Short shaft in a robot's wrist. It takes the turn of a long shaft from the elbow and carries a mitre gear.

- Datum: the gear's apex; distances run back from it.
- Gear: 20 mm bore from 21 to 44 mm, two keys 6 × 6 × 20 mm opposite each other, a 0.5 mm shim behind, and an M8 screw with a 6 mm plate in front.
- Bearings: 20 × 37 × 9 mm at 44.5 to 53.5 mm and 20 × 32 × 7 mm at 139 to 146 mm, with a loose spacer between them.
- Long shaft: external spline, module 1, 17 teeth, 20° pressure angle, 168 to 190 mm back. It slides in blind as the wrist goes on.
- Room: 34 mm bore from 148 to 210 mm.
- 34 N·m peak, 2,250 rpm, grease.
- 400 a year.

One M8 screw can hold everything if the parts stack against a single shoulder. Gear, shim, front bearing, spacer and rear bearing slide onto a plain 20 mm seat, and the screw draws them against a 24 mm collar. The collar is that small so that it touches only the rear bearing's inner ring. The shaft stops 1 mm short of the gear's face, so the plate presses on the gear.

Behind the collar the shaft grows to 30 mm, which clears the 34 mm bore by 2 mm all round. This head holds a socket 30 mm deep with the internal spline. Its mouth is a cone 25 mm wide, which catches the long shaft's end when nobody can see it.

The two keyseats leave a 13 mm core round the M8 thread. Even that core alone would bear only about 92 MPa of shear at 34 N·m, which suits 42CrMo4. The part is turned from both ends, its spline is slotted, and the seat is ground. In a plain 16 mm socket the spline couldn't be slotted: its tooth gaps are 19.4 mm across, and would end against solid metal. So the socket has a run-out groove 20 mm across behind the teeth, from 25 to 30 mm deep. The long shaft ends at 24 mm, so it loses no grip, and 5 mm of wall stays round the groove.

The part in CadQuery (millimetres):

```python
"""Mitre shaft. z starts at the socket's mouth, 192 mm behind the gear's apex, and runs toward the apex."""

import math
import cadquery as cq


def spots_at(d, angles, at=(0, 0)):
    return [(at[0] + d / 2 * math.cos(math.radians(a)), at[1] + d / 2 * math.sin(math.radians(a))) for a in angles]


EDGE = 0.5  # chamfer on turned ends
FLOAT = 0.015  # play of keyed hubs that slide on: g6 or G6
PITCH = {8: 1.25}
KEY_WIDTH, KEY_HEIGHT, KEY_LENGTH, KEY_SEAT = 6, 6, 20, 3.5  # DIN 6885 A; seat: its depth in the shaft
SPLINE_PLAY = 0.06
SPLINE_MODULE, SPLINE_TEETH = 1, 17
INNER_D = 20
INNER_HUB = SPLINE_MODULE * (SPLINE_TEETH - 1)  # the bore in which the hub's teeth are cut
MITRE_BORE = 21  # where the gear's bore for the shaft starts, behind the apex
MITRE_KEY = 33
TAIL_BEARING = -146
MITRE_START, MITRE_SOCKET, MITRE_MOUTH = -192, 30, 4.5  # where the short shaft starts, from the gear's apex; the depth of its socket for the inner shaft, and of the cone that catches it
MITRE_GROOVE = (20, 25)  # in which the slotting tool runs out, down to the socket's floor: across, from
SCREW_SEAT, SCREW_SIZE, SCREW_LENGTH = 6, 8, 20  # seat: the level under its head
KEY_PAIR = (0, 180)


def half_tooth(module, teeth, r, backlash):
    """Half the angle of a 20 degree involute tooth at radius r."""
    pitch, pressure = module * teeth / 2, math.radians(20)
    here = math.acos(min(1, pitch * math.cos(pressure) / r))
    return (math.pi * module / 2 - backlash) / (2 * pitch) + math.tan(pressure) - pressure - math.tan(here) + here


BACKLASH = 0.1  # off each gear's teeth


def spline_outline(m, teeth):
    """The corners of a splined hole, with a gap on +x."""
    pitch, points = m * teeth / 2, []
    flank = [(r, math.degrees(half_tooth(m, teeth, r, BACKLASH - SPLINE_PLAY))) for r in (pitch - 0.55 * m, pitch, pitch + 0.6 * m, pitch + 1.2 * m)]
    for tooth in range(teeth):
        for side, steps in ((-1, flank), (1, flank[::-1])):
            points += [spots_at(2 * r, [360 * tooth / teeth + side * angle])[0] for r, angle in steps]
    return points


SPLINE_END = MITRE_SOCKET - 4  # its cut ends inside the groove

collar = TAIL_BEARING - 2 - MITRE_START
shoulder = TAIL_BEARING - MITRE_START
end = -MITRE_BORE - 1 - MITRE_START
r = (INNER_D - FLOAT) / 2

shaft = (
    cq.Workplane("XZ")
    .polyline([
        (0, 0),
        (15 - EDGE, 0), (15, EDGE), (15, collar - EDGE), (15 - EDGE, collar),
        (12, collar), (12, shoulder - EDGE), (12 - EDGE, shoulder),
        (r, shoulder), (r, end - EDGE), (r - EDGE, end),
        (0, end),
    ])
    .close()
    .revolve(360, (0, 0, 0), (0, 1, 0))
)

# The socket, with its groove
groove_d, groove_start = MITRE_GROOVE
shaft = shaft.cut(cq.Workplane("XY").circle(INNER_HUB / 2).extrude(MITRE_SOCKET))
shaft = shaft.cut(
    cq.Workplane("XY", origin=(0, 0, groove_start)).circle(groove_d / 2).extrude(MITRE_SOCKET - groove_start)
)

# The hub's teeth, and the cone that leads the shaft in at their start
teeth = cq.Workplane("XY").polyline(spline_outline(SPLINE_MODULE, SPLINE_TEETH)).close().extrude(SPLINE_END)
mouth = (
    cq.Workplane("XZ")
    .polyline([(0, 0), (INNER_HUB / 2 + MITRE_MOUTH, 0), (INNER_HUB / 2 - 1, MITRE_MOUTH + 1), (0, MITRE_MOUTH + 1)])
    .close()
    .revolve(360, (0, 0, 0), (0, 1, 0))
)
shaft = shaft.cut(teeth).cut(mouth)

keyseat = (
    cq.Workplane("YZ", origin=(INNER_D / 2 - KEY_SEAT, 0, -MITRE_KEY - MITRE_START))
    .slot2D(KEY_LENGTH, KEY_WIDTH, 90)
    .extrude(KEY_HEIGHT)
)
for turn in KEY_PAIR:
    shaft = shaft.cut(keyseat.rotate((0, 0, 0), (0, 0, 1), turn))

# The centre thread for the screw that holds the gear; the shaft ends 1 short of the gear's face
thread = SCREW_LENGTH - SCREW_SEAT - 1 + 2 * PITCH[SCREW_SIZE]
shaft = shaft.cut(cq.Workplane("XY", origin=(0, 0, end)).circle(SCREW_SIZE / 2).extrude(-thread))

result = shaft
```
